- Rotor shaft of a 6000 rpm servo motor. Stations are mm behind the mounting face.
- Drive end: 10 k6, from -20 to a shoulder at 0, key 3 × 3 × 12, M3 thread in the end.
- Lip seal for 12 mm at 1.5 to 6.5.
- Bearings: bore 12 at stations 10 to 18, bore 10 at 111 to 119.
- Two rotor cores and two end rings, bore 14, fill 41 to 97 and come on from the rear; 5 mm key.
- Brake hub, bore 10, at 135 to 150; resolver rotor, bore 9.52, at 153 to 169; both on a 3 mm key. Everything behind the rear bearing is clamped endwise.
- All keys in one line, so that every motor commutates alike.
- Loads: 225 N radial at -10, 43 N axial, 3 N m.
- Room ends at 177. 3000 a year.

Bending is worst at the front bearing: 225 × 24/(π × 12³/32) = 32 MPa. Torsion at the drive keyseat is about 17 MPa. C45 carries both without heat treatment. It is turned, its keyseats are milled, and all seats are then ground between centres in one holding so that they run true. Plain ends would give the grinder's centres nothing to hold, so each end has a 60° cone: 5.3 mm wide at the mouth of the M3 thread, with a 3.2 mm recess that keeps the centre off the thread, and 4.25 mm wide with a 2 mm pilot hole in the tail, whose face is 6.6 mm across.

The steps follow the order of assembly. A 16 mm collar stops the front bearing on one side and the rotor on the other. Behind it the diameters only fall: 14.03 for the press fit, 13, 10, 9.49 and an M8 × 1 thread for a nut.

The rotor keyseat is 56 long and runs past the rotor to station 101, so the key guides each core before the press fit grips. A 6.4 mm relief ends the thread. At 4 N m the nut pulls about 2500 N, or 78 MPa there.

The seal runs on unhardened steel, which will shorten its life.

CAD program (CadQuery, mm):

```python
"""Shaft."""

from math import cos, radians, sin
import cadquery as cq

LEAD = 0.5  # lead-in chamfer
EDGE = 0.3  # broken edge
STACK_Z = 44
CORE_L = 25
CORE_BORE = 14
CORE_FIT = 0.03
RING_T = 3.04  # stock brass sheet
FRONT_BEARING, FRONT_BEARING_Z = (12, 28, 8, 17.1), 10
REAR_BEARING, REAR_BEARING_Z = (10, 26, 8, 15.1), 111
JOURNAL_FIT = 0.005  # k5, for sealed bearings with C3 clearance
END_D, END_FIT, END_L = 10, 0.005, 20
TIP_Z = -END_L  # the shoulder lies in the mounting face, as IEC 60072 has it
END_THREAD, END_THREAD_L = 3, 9
TIP_CENTRE, TAIL_CENTRE = (5.3, 3.2, 2.6), (4.25, 2, 4)  # for grinding: mouth, hole behind the cone, depth from the face
COLLAR_D, BACK_D = 16, 13
HUB_BORE, SLIDE_PLAY = 10, 0.03
NUT_THREAD = 8
TAIL_Z = 175.5
TAIL_CHAMFER = 0.7
RELIEF_D, RELIEF_W = 6.4, 2.5
KEY_ANGLE = -90
DRIVE_KEY, DRIVE_KEY_Z, DRIVE_KEY_DEPTH = (3, 12), TIP_Z + 9, 1.8
ROTOR_KEY, ROTOR_KEY_Z, ROTOR_KEY_DEPTH = (5, 56), 73, 3  # its nose guides each core before the press fit grips
BRAKE_KEY, BRAKE_KEY_Z, BRAKE_KEY_DEPTH = (3, 22), 150, 1.8  # under both the brake's hub and the resolver's rotor
RESOLVER_Z = 153
RESOLVER_L = 16
RESOLVER_BORE = 9.52
NUT_Z = RESOLVER_Z + RESOLVER_L
PITCH = {2.5: 0.45, 3: 0.5, 4: 0.7}


def polar(r, angle):
    return r * cos(radians(angle)), r * sin(radians(angle))


def turned(outline):
    """Revolves a closed outline of (diameter, z) about z."""
    return cq.Workplane("XZ").polyline([(d / 2, z) for d, z in outline]).close().revolve(360, (0, 0), (0, 1))


def drill_depth(thread, length):
    return length + 3 * PITCH[thread]


def tapped_hole(thread, length):
    """A blind tapped hole from z = 0 downward, with its tap drill's run-out and point."""
    core, depth = thread - PITCH[thread], drill_depth(thread, length)
    return turned([(0, 0), (thread, 0), (thread, -length), (core, -length), (core, -depth), (0, -depth - 0.3 * core)])


def centre_hole(mouth, pilot, depth):
    """A 60 degree centre from z = 0 downward, with the hole behind its cone."""
    return turned([(0, 0), (mouth, 0), (pilot, (pilot - mouth) * cos(radians(30))), (pilot, -depth), (0, -depth - 0.3 * pilot)])


ABUTMENT_Z = REAR_BEARING_Z + REAR_BEARING[2]
ROTOR_Z, ROTOR_END_Z = STACK_Z - RING_T, STACK_Z + 2 * CORE_L + RING_T
RELIEF_Z = NUT_Z - LEAD - RELIEF_W
SHAFT_STEPS = [(END_D + END_FIT, 0), (FRONT_BEARING[0] + JOURNAL_FIT, FRONT_BEARING_Z + FRONT_BEARING[2]), (COLLAR_D, ROTOR_Z),
               (CORE_BORE + CORE_FIT, ROTOR_END_Z + LEAD), (BACK_D, REAR_BEARING_Z), (REAR_BEARING[0] + JOURNAL_FIT, ABUTMENT_Z),
               (HUB_BORE - SLIDE_PLAY, RESOLVER_Z - LEAD), (RESOLVER_BORE - SLIDE_PLAY, RELIEF_Z), (NUT_THREAD, TAIL_Z)]


def shaft_outline():
    """A high step has a shoulder with a lead-in; a low one is all lead-in."""
    outline = [(END_D - 2 * LEAD, TIP_Z), (END_D + END_FIT, TIP_Z + LEAD)]
    for (d, z), (next_d, _) in zip(SHAFT_STEPS, SHAFT_STEPS[1:]):
        if next_d - d > 1:
            outline += [(d, z), (next_d - 2 * EDGE, z), (next_d, z + LEAD)]
        elif d - next_d > 1:
            outline += [(d, z - LEAD), (d - 2 * EDGE, z), (next_d, z)]
        else:
            outline += [(d, z - LEAD), (next_d, z)]
    return outline + [(NUT_THREAD, TAIL_Z - TAIL_CHAMFER), (NUT_THREAD - 2 * TAIL_CHAMFER, TAIL_Z)]


def key_floor(shaft_d, depth, z):
    """The floor of a keyseat on the underside of the shaft."""
    return cq.Plane(origin=(*polar(shaft_d / 2 - depth, KEY_ANGLE), z), xDir=(0, 0, 1), normal=(*polar(1, KEY_ANGLE), 0))


DRIVE_SEAT = key_floor(END_D, DRIVE_KEY_DEPTH, DRIVE_KEY_Z)
ROTOR_SEAT = key_floor(CORE_BORE, ROTOR_KEY_DEPTH, ROTOR_KEY_Z)
BRAKE_SEAT = key_floor(HUB_BORE, BRAKE_KEY_DEPTH, BRAKE_KEY_Z)

shaft = turned([(0, TIP_Z), *shaft_outline(), (0, TAIL_Z)])
relief = cq.Workplane("XY", origin=(0, 0, RELIEF_Z)).circle((NUT_THREAD + 1) / 2).circle(RELIEF_D / 2).extrude(RELIEF_W)
shaft = shaft.cut(relief)
for seat, (width, length) in ((DRIVE_SEAT, DRIVE_KEY), (ROTOR_SEAT, ROTOR_KEY), (BRAKE_SEAT, BRAKE_KEY)):
    shaft = shaft.cut(cq.Workplane(seat).slot2D(length, width).extrude(width))
for hole in (tapped_hole(END_THREAD, END_THREAD_L), centre_hole(*TIP_CENTRE)):
    shaft = shaft.cut(hole.rotate((0, 0, 0), (1, 0, 0), 180).translate((0, 0, TIP_Z)))
shaft = shaft.cut(centre_hole(*TAIL_CENTRE).translate((0, 0, TAIL_Z)))

result = shaft
```
